When a backgauge is hung in its press, the fitter levels and squares it with M12 × 50 jack screws before the main bolts are tightened. We need the lug that holds one such screw.

It is welded to the outer face of a 19 mm steel end plate. The press's side frame stands 51 mm from that face, and a 50 mm thick pad on the frame fills the space from 1 to 51 mm. The screw bears on the pad's edge, which lies 15 mm from the lug's near side. The same lug is used lying flat for levelling and upright for squaring.

Allow 3 kN on one screw, since the gauge rarely sits evenly while it is being set. The screw must stay adjustable and then lock. Eight go on each gauge, 1600 a year.

A short cantilever of S235 plate is enough, laser cut and welded on by its straight edge. It reaches out 46 mm, which leaves 5 mm to the side frame, and is 50 mm wide.

The M12 thread is 26 mm from the root, so the screw lands near the middle of the 50 mm pad. At 3 kN the root carries 3000 × 26 = 78 N·m. With a section 50 wide and 19.05 thick, that is 78,000/3024 = 26 MPa, so no gusset is needed.

The thickness also gives the screw 19 mm of thread, and a nut on the far side locks it. The two outer corners are rounded to 12 mm. The outline is symmetrical, so one lug fits all eight places, lying flat or upright.

The model, in CadQuery:

```python
"""Jack lug."""

import cadquery as cq

END_T = 19.05
LUG_OUT = 46
LUG_W = 50

result = (
    cq.Workplane("XY")
    .box(LUG_OUT, LUG_W, END_T, centered=(False, True, False))
    .edges("|Z and >X")
    .fillet(12)
    .cut(cq.Workplane("XY").center(LUG_OUT - 20, 0).circle(12 / 2).extrude(END_T))
)
```
